Two of these hold each wheel's gearmotor upright on a flat strip in a small robot truck. The motor stands on edge with its mounting ears vertical.

Requirements, from the line where the ear's inner face meets the strip's top:
- ear holes for M3 at 10.4 and 20.4 mm height, one above the other;
- strip holes for M3 at 7 and 17 mm inboard, in line with them;
- the motor's case starts 5 mm to one side of that line of holes, with a 0.5 mm fillet at its root. Don't touch either;
- the wheel's middle plane lies 45 mm outboard. It pushes up with 14 N, shared by two brackets that stand 14 mm to one side of the wheel's axis and 36 mm to the other;
- the wheel must not lean permanently after that load.

Pupils fit it with ordinary screws and nuts. Dry indoor use. 24,000 a year.

The wheel tries to peel the foot off its strip, and the weakest place is the first foot hole. If the stiff motor case shares the load evenly, the moment there is 14 × (45 + 7) / 2 = 364 N mm. With 5.2 mm of width left beside the hole, 1.5 mm sheet sees 187 MPa. If not, the nearer bracket takes 72% and sees 269 MPa. DC01 can yield from 140 MPa, so in that steel the bracket could miss its need by 47 MPa with the load shared and by 129 MPa without, and the wheel stay leaning. The steel is therefore HC340LA, which yields only above 300 MPa; the load is still to be tested. A 1 mm sheet would see 420 MPa even when the load is shared, and could stay bent even in that steel.

The width is 8.4 mm. That leaves 0.8 mm to the motor's case, and its root fillet takes up 0.5 mm of it. M3 screws in 3.2 mm holes let the bracket shift by 0.2 mm, which the other 0.3 mm covers. At 9 mm only the fillet's own 0.5 mm would be left, and the shifted edge could touch it.

At 24,000 a year a stamped right angle in sheet steel is the natural form: pierced, blanked and bent in a die, then nickel plated. The inner bend radius is 0.75 mm, half the thickness, which HC340LA takes. Both legs run 4.5 mm past their last hole, and their corners are rounded to 1 mm.

The model, in FreeCAD:

```python
"""Motor bracket."""

import math
import FreeCAD as App
import Part
from FreeCAD import Vector

HOLE = 3.2  # clears M3
MOTOR_SHEET_T = 1.5  # HC340LA: the motor brackets carry the wheels
BEND_RATIO = 0.5  # inner radius to thickness
BRACKET_END = 4.5  # last hole to the end of a leg
BRACKET_R = 1
MOTOR_BRACKET_W = 8.4  # clears the fillet of the motor's case, with the screws' play
MOTOR_FOOT_HOLES = (7, 17)
MOTOR_RISE = 15.4  # output axis above the strip that carries the gearmotor
EAR_ROW = 10
MOTOR_LEG_HOLES = (MOTOR_RISE - EAR_ROW / 2, MOTOR_RISE + EAR_ROW / 2)
width = MOTOR_BRACKET_W
angle = 90
foot_holes = MOTOR_FOOT_HOLES
leg_holes = MOTOR_LEG_HOLES
sheet = MOTOR_SHEET_T
foot_d = HOLE
leg_rows = (0,)

leg = Vector(-math.cos(math.radians(angle)), 0, math.sin(math.radians(angle)))
inward = Vector(leg.z, 0, -leg.x)
outer_r = (1 + BEND_RATIO) * sheet
start = outer_r * math.tan(math.radians(angle / 2))

foot_plane = App.Placement()
leg_plane = App.Placement(Vector(0, 0, 0), App.Rotation(leg, inward.cross(leg), inward, "ZXY"))
flats = []
for plane, holes, across, d in ((foot_plane, foot_holes, (0,), foot_d), (leg_plane, leg_holes, leg_rows, HOLE)):
    end = holes[-1] + BRACKET_END
    flat = Part.makeBox(end - start, width, sheet, Vector(start, -width / 2, 0))
    corners = [
        e for e in flat.Edges
        if abs(e.CenterOfMass.x - end) < 1e-6 and abs(e.CenterOfMass.z - sheet / 2) < 1e-6
    ]
    flat = flat.makeFillet(BRACKET_R, corners)
    for h in holes:
        for y in across:
            flat = flat.cut(Part.makeCylinder(d / 2, sheet, Vector(h, y, 0)))
    flats.append(flat.transformed(plane.toMatrix()))

section = Part.Face(Part.makePolygon([
    Vector(start, -width / 2, 0),
    Vector(start, width / 2, 0),
    Vector(start, width / 2, sheet),
    Vector(start, -width / 2, sheet),
    Vector(start, -width / 2, 0),
]))
bend = section.revolve(Vector(start, 0, outer_r), Vector(0, 1, 0), angle)

result = bend.multiFuse(flats).removeSplitter()
Part.show(result)
```
